Design the coupling between a reducer's turning output and a robot's forearm. It is also the surface on which the housing's shaft seal runs.

All positions are from the reducer's output face, forward:

- Reducer: 110 mm pilot that stands 6 mm out of the fixed case, eight M5 on a 98 mm circle.
- Seal: for a 120 mm shaft, lying from 10 to 22, in a 150 mm housing bore that ends at 36.
- Forearm: its face at 38, with an 84 mm pilot bore and twelve M6 clearance holes on a 128 mm circle. Those screws come from the forearm's side.
- Cable guard: a 32 mm plastic tube on the axis with a 58 mm flange, held by three M4 on a 48 mm circle.

The forearm loads it with 210 N m of torque and 580 N m of tilt, and swings ±200° at up to 400 deg/s. Expect grit and coolant at the seal. Yearly need is 500.

Grit under a seal lip would soon score aluminium, so the hub is turned from C45. All holes are then drilled and tapped from the forearm's side.

Plain C45 is still too soft for the seal's track: it has about 200 HB, and a lip that meets grit needs 55 HRC under it. So the 120 mm surface is induction-hardened to at least 55 HRC from 10 to 22 mm, 1 mm deep, and plunge-ground there to Ra 0.2 to 0.8. It is hardened before the holes are drilled and ground after they are tapped, since the M6 taps come out only 1 mm beside it.

The outside is 120 mm for the seal, up to 24 mm from the reducer's face. There it steps up to a 144 mm flange, 14 mm thick, whose M6 threads take the forearm. That flange turns inside the 150 mm housing bore with 3 mm of clearance all round.

A 4 mm spigot centres the forearm, and a recess 3 mm deep fits over the reducer's pilot.

The reducer's screws have to be out of the forearm's way. They sit in deep counterbores and clamp 12 mm of steel. Tilt pulls the most loaded one with 4 × 580 / (8 × 0.098) = 3 kN.

The middle is bored out to 74 mm, down to the same 12 mm floor, which saves weight and gives the cable guard's flange its seat.

The part in build123d (millimetres):

```python
"""J4 hub. z runs forward along its axis; the reducer's output face lies at z = 226."""

import math
from typing import NamedTuple
from build123d import *

def ring(circle, count, first=0.0, about=(0, 0)):
    """Points evenly spaced on a bolt circle."""
    turns = [math.radians(first + 360 * k / count) for k in range(count)]
    return tuple((about[0] + circle / 2 * math.cos(t), about[1] + circle / 2 * math.sin(t)) for t in turns)


CENTRE = ((0, 0),)
WIDE_FIT, LEAD_IN = 0.12, 0.5    # play of a wide pilot; chamfer on every seat
PITCH = {3: 0.5, 4: 0.7, 5: 0.8, 6: 1, 8: 1.25, 10: 1.5, 12: 1.75, 16: 1.5}      # M16 is a fine thread
CLEAR = {3: 3.4, 4: 4.5, 5: 5.5, 6: 6.6, 8: 9, 10: 11, 12: 13.5}
HEAD = {3: 5.5, 4: 7, 5: 8.5, 6: 10, 8: 13, 10: 16, 12: 18}          # ISO 4762


class Reducer(NamedTuple):
    """Reducer unit: the case flange bears at z = 0, the output face lies at z = out. stage: diameter and length of a spur stage that stands out behind the case."""
    flange: float
    thick: float
    pilot: float
    rear: float
    body: float
    carrier: float
    out: float
    input: float
    case_bolt: int
    case_points: tuple
    out_bolt: int
    out_points: tuple
    stage: tuple = ()


J4_UNIT = Reducer(142, 15, 118, 10, 120, 110, 50, 48, 5, ring(132, 8, 22.5), 5, ring(98, 8, 22.5))
J4_SEAT = 176
J4_SEAL = (120, 150, 12)
GUARD_TUBE_SCREWS = ring(48, 3, 90)
J4_OUT, HUB_FRONT = J4_SEAT + J4_UNIT.out, 264
ROOT_R = 72
ROOT_PILOT = 84
ROOT_SCREWS = ring(128, 12, 15)


def plane(side, level=0.0):
    """The sketch plane at that coordinate, square to the axis of side. Its axes are (x, y), (x, z) or (y, z)."""
    return {"Z": Plane.XY.offset(level), "Y": Plane.XZ.offset(-level), "X": Plane.YZ.offset(level)}[side[1]]


def way(side):
    return Vector(*[float(side[0] + "1") * (axis == side[1]) for axis in "XYZ"])


def spot(side, level, point):
    return plane(side, level).from_local_coords(tuple(point))


def outline(points, side="+Z", level=0.0):
    """A closed sketch through corners (u, v) or (u, v, radius)."""
    corners = []
    for before, here, after in zip(points[-1:] + points[:-1], points, points[1:] + points[:1]):
        p = Vector(*here[:2])
        a, b = (Vector(*before[:2]) - p).normalized(), (Vector(*after[:2]) - p).normalized()
        radius, half = here[2] if len(here) > 2 else 0, math.radians(a.get_angle(b)) / 2
        run = radius / math.tan(half)
        corners.append((p + a * run, p + (a + b).normalized() * (radius / math.sin(half) - radius), p + b * run) if radius else (p, p, p))
    edges = []
    for (start, middle, end), following in zip(corners, corners[1:] + corners[:1]):
        if (end - start).length > 1e-6:
            edges.append(Edge.make_three_point_arc(start, middle, end))
        if (following[0] - end).length > 1e-6:
            edges.append(Edge.make_line(end, following[0]))
    return plane(side, level) * Face(Wire(edges))


def box(u0, u1, v0, v1, radius=0):
    return [(u0, v0, radius), (u1, v0, radius), (u1, v1, radius), (u0, v1, radius)]


def oblong(width, height, radius=0, at=(0, 0)):
    return box(at[0] - width / 2, at[0] + width / 2, at[1] - height / 2, at[1] + height / 2, radius)


def prism(points, side, start, end, draft=0.0):
    """An outline extruded from one coordinate to another; it narrows by draft on its way."""
    face, run = outline(points, side, start), way("+" + side[1]) * (end - start)
    if not draft:
        return Solid.extrude(face, run)
    return Solid.extrude_taper(face if face.normal_at().dot(run) > 0 else -face, run, draft)


def spun(points, side="+Z", at=(0, 0)):
    """A section of (radius, coordinate) corners revolved about that axis."""
    solid = Solid.revolve(outline(points, "+Y"), 360, Axis.Z)
    return Plane(spot(side, 0, at), x_dir=(0, 1, 0) if side[1] == "X" else (1, 0, 0), z_dir=way("+" + side[1])) * solid


def stepped(start, *steps, edge=LEAD_IN, bore=False):
    """The (radius, z) line of a shaft or bore from steps (diameter, end); its outside corners are chamfered."""
    line, sign, free = [], -1 if bore else 1, 1e6 if bore else 0
    for k, (d, end) in enumerate(steps):
        before, after = steps[k - 1][0] if k else free, steps[k + 1][0] if k + 1 < len(steps) else free
        r = d / 2
        line += [(r - sign * edge, start), (r, start + edge)] if edge and sign * (d - before) > 3 * edge else [(r, start)]
        line += [(r, end - edge), (r - sign * edge, end)] if edge and sign * (d - after) > 3 * edge else [(r, end)]
        start = end
    return line


class Turned(NamedTuple):
    """The outside and the bore of a round piece, both as (radius, z) with z rising."""
    outside: list
    bore: list = []

    def section(self):
        return outline(self.outside + (self.bore[::-1] or [(0, self.outside[-1][1]), (0, self.outside[0][1])]), "+Y")


class Cut(NamedTuple):
    """A machined feature, entered from side at level. kind: face and slot (size: width, height, radius),
    seat, fit (a finished seat with a lead-in), lead-in, drill, ream, tap, sink (size: diameter). turn: degrees about z, for a hole that lies aslant; point: the drill's angle."""
    name: str
    kind: str
    side: str
    level: float
    depth: float
    size: object
    points: tuple = CENTRE
    turn: float = 0
    point: float = 140

    def tools(self):
        if self.kind in ("face", "slot"):
            floor = self.level - self.depth * sum(way(self.side))
            return [prism(oblong(*self.size, at=p), self.side, self.level, floor) for p in self.points]
        r, deep = self.size / 2, -self.depth
        tip = 1 / math.tan(math.radians(self.point / 2))
        if self.kind == "tap":
            core, drilled = r - PITCH[self.size] / 2, deep - 3 * PITCH[self.size]
            line = [(r, 0), (r, deep), (core, deep), (core, drilled), (0, drilled - core * tip)]
        elif self.kind == "ream":
            line = [(r, 0), (r, deep), (r - 0.1, deep), (r - 0.1, deep - 1), (0, deep - 1 - (r - 0.1) * tip)]
        else:
            line = {"seat": [(r, 0), (r, deep), (0, deep)], "drill": [(r, 0), (r, deep), (0, deep - r * tip)], "sink": [(r, 0), (0, -r)],
                    "fit": [(r + LEAD_IN, 0), (r, -LEAD_IN), (r, deep), (0, deep)], "lead-in": [(r + LEAD_IN, 0), (r - LEAD_IN, -2 * LEAD_IN), (0, -2 * LEAD_IN)]}[self.kind]
        tool = spun([(0, 0)] + line)
        return [place * tool for place in self.places()]

    def places(self):
        return [Rot(0, 0, self.turn) * Plane(spot(self.side, self.level, p), z_dir=way(self.side)).location for p in self.points]


def machine(cuts):
    """Takes the machined features out of the piece that is being built."""
    add([tool for cut in cuts for tool in cut.tools()], mode=Mode.SUBTRACT)


def turn(profile, cuts=()):
    """Revolves the section in the piece that is being built, and machines it."""
    revolve(profile.section(), Axis.Z)
    if cuts:
        machine(cuts)


def counterbored(name, level, depth, thread, points, through):
    return [Cut(name + " heads", "seat", "+Z", level, depth, HEAD[thread] + 1 - 0.5 * (thread == 4), points),
            Cut(name, "drill", "+Z", level - depth, through - depth + 1, CLEAR[thread], points)]


HUB_NECK_END = 250
HUB_FLOOR = 238
HUB_SINK = 238
GUARD_TUBE_D = 32
# The seal's track, z = 236 to 248, is induction-hardened to at least 55 HRC, 1 mm deep, and plunge-ground to Ra 0.2 to 0.8
J4_HUB = Turned(stepped(J4_OUT - 3, (J4_SEAL[0], HUB_NECK_END), (2 * ROOT_R, HUB_FRONT), (ROOT_PILOT - WIDE_FIT, HUB_FRONT + 4), edge=1),
                stepped(J4_OUT - 3, (J4_UNIT.carrier, J4_OUT), (GUARD_TUBE_D, HUB_FLOOR), (74, HUB_FRONT + 4), bore=True))
J4_HUB_CUTS = [*counterbored("Reducer screws", HUB_FRONT, HUB_FRONT - HUB_SINK, 5, J4_UNIT.out_points, HUB_FRONT - J4_OUT),
               Cut("Forearm screws", "tap", "+Z", HUB_FRONT, HUB_FRONT - HUB_NECK_END + 2, 6, ROOT_SCREWS), Cut("Guard tube screws", "tap", "+Z", HUB_FLOOR, 6.5, 4, GUARD_TUBE_SCREWS)]

with BuildPart() as hub:
    turn(J4_HUB, J4_HUB_CUTS)

result = hub.part
```
